- A small four-wheeled site robot has a front axle of two parallel bars that rocks on a central pivot. This part ties the bars together and holds the pivot's boss; one sits on the front of the bars, one on the rear.
- Datum: the pivot axis.
- Bars: hollow steel, 40 mm high and 60 mm deep, corners rounded to 6 mm, with centres 46 and 200 mm below the datum.
- Boss: 34.8 mm in diameter, 80 mm long, centred on the bars' depth.
- Steering bracket, on the rear part: two 8 mm plates joined to its face from 18 to 85 mm left of the datum, at 52 to 60 and 90 to 98 mm below it. They bring in up to 3 kN sideways, 70 mm behind that face.
- If the wheels hit a kerb, 2.3 kN acts along the pivot, 112 mm below it.
- 400 needed a year.

Two flat plates on either side of the bars make a box with them, so against a kerb each can be thin. The kerb load gives 2.3 kN × 112 mm = 258 N m. Across 68 mm between the plates' middles that is 3.8 kN in each. Even at the window, 124 × 8 mm of S235 remains, and the stress is about 4 MPa.

The steering load is harder on the rear part. 3 kN at 70 mm behind its face is 210 N m; over the joint's 67 mm that pulls at one end and pushes at the other with 3.1 kN, half of it from each bracket plate. The lower bracket plate has no bar behind it. Its 1.6 kN, 28 mm from the upper bar and 86 mm from the lower, gives 25 N m at the upper bar's edge, in a strip some 33 mm wide: about 180 MPa if the plate were 5 mm thick. S235 yields at 235 MPa, and this load reverses at a weld, so 5 mm is too thin here. The plate is 8 mm, which brings the stress down to about 70 MPa. The front part could be 5 mm, but is made alike, at 0.8 kg more, so that one part serves both places.

The 70 mm to the bracket's pin is measured from the face of a 5 mm plate. The pin stays where it is, 67 mm behind the 8 mm one, so the bracket's designer is asked to cut its two plates 3 mm shorter than a 5 mm part would need. The 210 N m thus falls to 201 N m, which leaves the stress at about 70 MPa. The boss stands only 2 mm proud at each end, so its hole is bevelled 3 mm for the weld. The bevel faces away from the bars; the rear part is the front one turned over.

The plate is 180 mm wide, so the steering bracket's joint lies wholly on it. Its lower edge and its shoulders stop 12 mm inside the bars' outer edges; a fillet weld then lies on flat steel, clear of the rounded corners. Above the shoulders it tapers to the 35 mm boss hole.

The 56 mm window saves weight. It sits 25 mm below the midpoint between the bars, which leaves 25 mm of plate beside the bracket's weld instead of 3 mm.

It is laser-cut, with no bends; the bevel is countersunk afterwards.

The model, in build123d:

```python
"""Axle cheek. Ties the two bars together and holds the rocking boss, about which it is drawn"""

from build123d import *

LUG = 8  # stock thickness; the steering bracket would overstress 5
LOWER_BAR_Z = 242
UPPER_BAR_Z = 396
CHEEK_X = 90
ROCK_Z = 442
BOSS_D = 35
BOSS_BEVEL = 3
KNUCKLE_Z = (LOWER_BAR_Z + UPPER_BAR_Z) / 2


def outline(*corners, on=Plane.XY):
    """A flat outline from corners (u, v) or (u, v, radius)."""
    with BuildSketch(on) as flat:
        Polygon(*[c[:2] for c in corners], align=None)
        for u, v, radius in (c for c in corners if len(c) > 2):
            fillet(flat.vertices().sort_by_distance((u, v, 0))[0], radius)
    return flat.sketch


def both_ways(half):
    """An outline from its right half."""
    return [*half, *[(-u, *rest) for u, *rest in half[::-1]]]


def flat_piece(corners, t, holes=()):
    """A plate of that outline on z = 0, with through holes (u, v, diameter)."""
    with BuildPart() as plate:
        extrude(outline(*corners), t)
        for u, v, d in holes:
            with Locations((u, v)):
                Hole(d / 2)
    return plate.part


corners = both_ways([(CHEEK_X, LOWER_BAR_Z - 8 - ROCK_Z, 8), (CHEEK_X, UPPER_BAR_Z + 8 - ROCK_Z, 8), (22, 32, 20)])

with BuildPart() as cheek:
    add(flat_piece(corners, LUG, [(0, KNUCKLE_Z - ROCK_Z - 25, 56)]))
    with Locations((0, 0, LUG)):
        CounterSinkHole(BOSS_D / 2, BOSS_D / 2 + BOSS_BEVEL, counter_sink_angle=90)  # bevelled on the outer face for the boss's weld

result = cheek.part
```
